Eight M4 cap screws clamp the robot's wrist housing to a reducer, and friction alone has to carry the joint's peak torque of 74 N m. Each screw is drawn up to 6 kN. The housing is as-cast aluminium, which we load to 125 MPa at most, and the 7 mm screw heads would sink into it. Find a way to spread their load.

The screws lie on a 32 circle, the first at 22.5°, in 4.5 holes. Their heads sit in a flat-bottomed recess of Ø42 in the housing. A Ø20 hole is in the middle of the recess. Above the recess is the way for the torch cable, so height is scarce: 3 mm at most. The place is dry and closed by a cap. We need one for each robot, 400 a year.

A bare head bears on a ring from 4.5 to 7, or 22.6 mm², and would press with 6000 / 22.6 = 265 MPa, twice what the casting takes.

Loose washers large enough would be fiddly in the recess, so one steel ring serves all eight screws. It is 2 thick, with a 23 bore and 41.4 outside, which fits the Ø42 recess and clears the hole in the middle. I estimate 92 MPa on the casting under each head.

The full preload can then be used. With a friction coefficient of 0.15, eight screws hold 8 × 6000 × 0.15 × 0.016 = 115 N m against 74.

C45 is hard enough under the heads. The ring is laser-cut with eight 4.5 holes and zinc-plated.

CAD program (CadQuery, mm):

```python
"""Washer ring."""

import cadquery as cq

CLEAR = {3: 3.4, 4: 4.5, 5: 5.5, 6: 6.6, 8: 9, 10: 11, 12: 13.5, 14: 15.5}

J5_OUTPUT_SCREWS = (32, 8, 22.5)  # pitch circle diameter, count, start angle
WASHER_RING = (23, 41.4, 2)

bore, d, thick = WASHER_RING
screw_circle, count, start = J5_OUTPUT_SCREWS

# screw holes
screw_holes = (
    cq.Workplane("XY")
    .polarArray(screw_circle / 2, start, 360, count)
    .circle(CLEAR[4] / 2)
    .extrude(thick)
)

result = (
    cq.Workplane("XY")
    .circle(d / 2)
    .circle(bore / 2)
    .extrude(thick)
    .cut(screw_holes)
)
```
